Design the lever of a hand-operated switch that swings from 9° below OFF (RESET) to 78° above it (ON). Its axis is at y 40, z 102 (mm from the unit's front and underside), and at OFF it points forward and 35° down. It drives a hub with a square 10.5 mm across flats and 13.5 mm over the corners, and carries a 5 mm pin tail 22.1 mm ahead of and 17.2 mm above the axis at OFF; a moulded knob starts 78 mm out, with a cavity 9.1 mm wide that opens to 13.1 mm from 6 to 11 mm deep. A fixed edge at y 2, z 50.2 stops it at RESET and a 12 mm collar at y 90, z 140 at ON. Between a hasp and a slide there is 3.45 mm for its thickness. A hand puts 150 N on the knob, 95 mm from the axis and 7.2 mm to the slide's side of the lever's middle plane; 3,000 a year.

With 3.45 mm between hasp and slide, the lever is a flat plate of 2.5 mm, and its strength has to come from its depth. It is laser-cut from S355, tumbled and zinc plated.

The hand's 150 N x 95 mm is 14.3 N·m, which passes to the hub through a square hole, so no key or pin can shear. In bending, the most loaded place is the 9 mm neck inside the knob: 150 N x 17 mm bends it to some 76 MPa. As the knob's middle lies 7.2 mm beside the plate's, the same hand also twists the neck with 150 N x 7.2 mm = 1.08 N·m, which makes some 70 MPa of shear. Even if both peaked at one point, they would come to 143 MPa, and S355 yields at 355 MPa. Behind the neck, the shank grows from 15 to over 20 mm in depth toward the hub.

The tip beyond the neck is a barb, 13 mm wide. The two halves of the knob close round it, so a pull cannot draw the knob off.

Both stops are edges of the plate itself: the shank's lower edge at RESET, and at ON a heel that has swung back to the collar.

The model, in CadQuery:

```python
"""Handle lever. About its pivot, at OFF. At ON its heel stops on the slide stud's collar."""

from math import acos, atan2, cos, degrees, dist, radians, sin
import cadquery as cq


def turn(p, angle, about=(0, 0)):
    s, c, u, v = sin(radians(angle)), cos(radians(angle)), p[0] - about[0], p[1] - about[1]
    return (about[0] + u * c - v * s, about[1] + u * s + v * c, *p[2:])


def plus(p, q):
    return (p[0] + q[0], p[1] + q[1], *p[2:])


def minus(p, q):
    return (p[0] - q[0], p[1] - q[1], *p[2:])


def radial(r, angle, about=(0, 0)):
    return plus(turn((r, 0), angle), about)


def heading(p, q):
    return degrees(atan2(q[1] - p[1], q[0] - p[0]))


LINK = 2.5
TAIL = 5
STUD_COLLAR = 12
HANDLE_AT = (40, 102)
HANDLE_OFF = 35
HANDLE_ON = 78
HUB_SEAT = 13.5
HUB_FLATS = 10.5
KNOB_FROM = 78
LEVER_EDGE = [(-50, -14), (-KNOB_FROM, -7.5)]           # its lower edge, along the lever
LOCK_PIN = radial(28, 142)
SLIDE_STUD = (90, 140)


def square(d, across, length):
    """Four flats on a round."""
    flats = cq.Workplane("YZ").rect(across, across).extrude(length)
    return cq.Workplane("YZ").circle(d / 2).extrude(length).intersect(flats)


def lever_tip(play=0):
    """Half of the barbed end that the knob closes on, from the knob's foot outward."""
    return [(0, 4.5 + play), (-6 + play, 4.5 + play), (-6 + play, 6.5 + play), (-11 - play, 6.5 + play)]


edge, back = [plus(q, (-KNOB_FROM, 0)) for q in lever_tip()], (6, 15)
shank = [(-52, 8.5), (-KNOB_FROM, -LEVER_EDGE[1][1]), *edge, *[(u, -v) for u, v in edge[::-1]], *LEVER_EDGE[::-1]]
collar = turn(minus(SLIDE_STUD, HANDLE_AT), HANDLE_ON)
heel = radial(58, heading(back, collar) + 90 - degrees(acos(STUD_COLLAR / 2 / dist(back, collar))), back)
# y, z and corner radius
hub = [(16, -2, 8), (*back, 8), (*heel, 2), plus((-5, -6, 3), heel), (-24, 25, 6), (-48, 8, 8), (-51, -8, 30)]

lever = (
    cq.Workplane("YZ")
    .polyline([q[:2] for q in hub] + [turn(q, HANDLE_OFF) for q in shank])
    .close()
    .extrude(LINK)
)
for y, z, r in hub:
    lever = lever.edges("|X").edges(cq.selectors.NearestToPointSelector((LINK / 2, y, z))).fillet(r)

lock_pin_hole = cq.Workplane("YZ").pushPoints([LOCK_PIN]).circle(TAIL / 2).extrude(LINK)

result = lever.cut(square(HUB_SEAT, HUB_FLATS, LINK)).cut(lock_pin_hole)
```
